- The stationary knife of a pneumatic cutter: it holds a plastic gate of up to 4 mm against a blade pushed toward it with 735 N.
- Datum: x = 0 at the front limit, running back; h from the blade's drive axis; depth from the flat plane against the moulding.
- The moving edge travels from x 26.9 to 14.9, at h −7.97 to 2 and 0.43 deep. Behind it the blade rises to h 3.57.
- In front of x 30 both knives share a gap 5 thick, from h −12 to 18.
- The holder starts at x 55. Its slot is 8 deep and ends at x 92. From x 60 back, its walls are at h 5.6 and 15.52.
- Two 4 mm pins at x 61.5 and 83.5, h 10, take the pull. A flat cover closes the slot.
- Must be regrindable. 300 a year.

A hook reaches over the blade and turns back in front of it. O1 tool steel is milled, hardened to 58 HRC and ground; a plant workshop can regrind it.

The shank is 8.03 mm thick, so the cover clamps it in its 8 mm slot. Ahead of the holder it thins to 4 mm through a 4 mm radius. The neck above the blade is 11 mm high. With the cut 13 mm below its centre and up to 2 mm to the side, it carries 735/44 + 735 × 13/80.7 + 735 × 2/29.3 = 185 MPa.

The edge is at x = 15, on a bevel 8 mm long. It is sunk between two lips that stand 1.5 mm past it and keep the gate from slipping out. The bevel runs into the upper lip with a 1.5 mm radius, because stress peaks there. The 4.1 mm holes let the jaw lift off its pins.

CAD program (CadQuery, mm):

```python
"""Fixed jaw. The hook. Its flat back, which lies against the moulding, is z = 0."""

import math
import cadquery as cq

SHANK_T, NOSE_T = 8, 4
JAW_NIP = 0.03  # the jaw stands proud of its slot, so that the cover clamps it
JAW_T = SHANK_T + JAW_NIP
COVE_R = SHANK_T - NOSE_T
STEP_X = 52.5
EDGE_X, BEVEL_L = 15, 8
JAW_L, JAW_TOP, JAW_BOTTOM, HOOK_BOTTOM = 92, 15.5, 3.8, -9.5
HEEL_X, HEEL_RAMP, HEEL_R = 55.5, 3, 3.5  # under the cover the shank narrows to fit its slot
TIP_L, TIP_ANGLE, HOOK_CHAMFER = 8.5, 30, 1.5
LIP_X, LIP_SETBACK = 16.5, 2.5
THROAT_TOP, THROAT_X, THROAT_RAMP = 4.5, 42, 3
THROAT_R = 1.5
BLADE_BOTTOM = -8
TONGUE_GAP = 0.4
ROOT_R, ROOT_TOP = 1.5, 3.3  # above the blade the jaw's bevel rounds into the upper lip, so that no crack starts at the hook's root
HEAD_H = 43.5
GUIDE_TOP = 3.6
RIB_W = 2
JAW_PLAY = 0.04
JAW_SLOT = (GUIDE_TOP + RIB_W, JAW_TOP + JAW_PLAY / 2)
SHANK_BOTTOM = JAW_SLOT[0] + JAW_PLAY / 2
HOLE_PITCH = 22
PIN_X = 61.5
PIN_H = 10
PIN_POINTS = [(PIN_X, PIN_H), (PIN_X + HOLE_PITCH, PIN_H)]
PIN_HOLE = 4.1
JAW_OUTLINE = [
    (0, HOOK_BOTTOM + HOOK_CHAMFER), (0, JAW_TOP - TIP_L * math.tan(math.radians(TIP_ANGLE))), (TIP_L, JAW_TOP), (JAW_L, JAW_TOP),
    (JAW_L, SHANK_BOTTOM), (HEEL_X + HEEL_RAMP, SHANK_BOTTOM), (HEEL_X, JAW_BOTTOM),
    (THROAT_X, JAW_BOTTOM), (THROAT_X - THROAT_RAMP, THROAT_TOP), (LIP_X, THROAT_TOP), (LIP_X, HOOK_BOTTOM), (HOOK_CHAMFER, HOOK_BOTTOM)]


def bevel_section(edge_x, way, edge_z=0):
    """What is ground away above a bevel that rises from its edge toward +x (way 1) or -x (way -1)."""
    rise = NOSE_T - edge_z
    return [(edge_x - way * BEVEL_L, edge_z - rise), (edge_x + way * 2 * BEVEL_L, NOSE_T + rise), (edge_x - way * BEVEL_L, NOSE_T + rise)]


def nose_relief(step_x, floor):
    """Side view of the metal taken off a knife's nose, ending in a cove at step_x."""
    return (
        cq.Workplane("XZ")
        .moveTo(step_x - 2 * JAW_L, floor)
        .lineTo(step_x - COVE_R, floor)
        .tangentArcPoint((step_x, floor + COVE_R), relative=False)
        .lineTo(step_x, floor + 2 * SHANK_T)
        .lineTo(step_x - 2 * JAW_L, floor + 2 * SHANK_T)
        .close()
    )


jaw = cq.Workplane("XY").polyline(JAW_OUTLINE).close().extrude(JAW_T)
jaw = jaw.edges("|Z").filter(lambda e: abs(e.Center().y - THROAT_TOP) < 0.01).fillet(THROAT_R)
jaw = jaw.edges("|Z").filter(lambda e: abs(e.Center().x - HEEL_X - HEEL_RAMP) < 0.01).fillet(HEEL_R)
jaw = jaw.cut(nose_relief(STEP_X, NOSE_T).extrude(HEAD_H, both=True))

# the edge is sunk between two lips, which keep the gate from slipping out
low, high = BLADE_BOTTOM - TONGUE_GAP, ROOT_TOP
recess = (
    cq.Workplane("XZ", origin=(0, high, 0))
    .polyline(bevel_section(EDGE_X, -1)).close()
    .extrude(high - low)
    .faces(">Y").edges("not (|X or |Z)").fillet(ROOT_R)
)
lower_lip = (
    cq.Workplane("XZ", origin=(0, low, 0))
    .polyline(bevel_section(EDGE_X + LIP_SETBACK, -1)).close()
    .extrude(NOSE_T)
)
pin_holes = cq.Workplane("XY").pushPoints(PIN_POINTS).circle(PIN_HOLE / 2).extrude(JAW_T)

result = jaw.cut(recess).cut(lower_lip).cut(pin_holes)
```
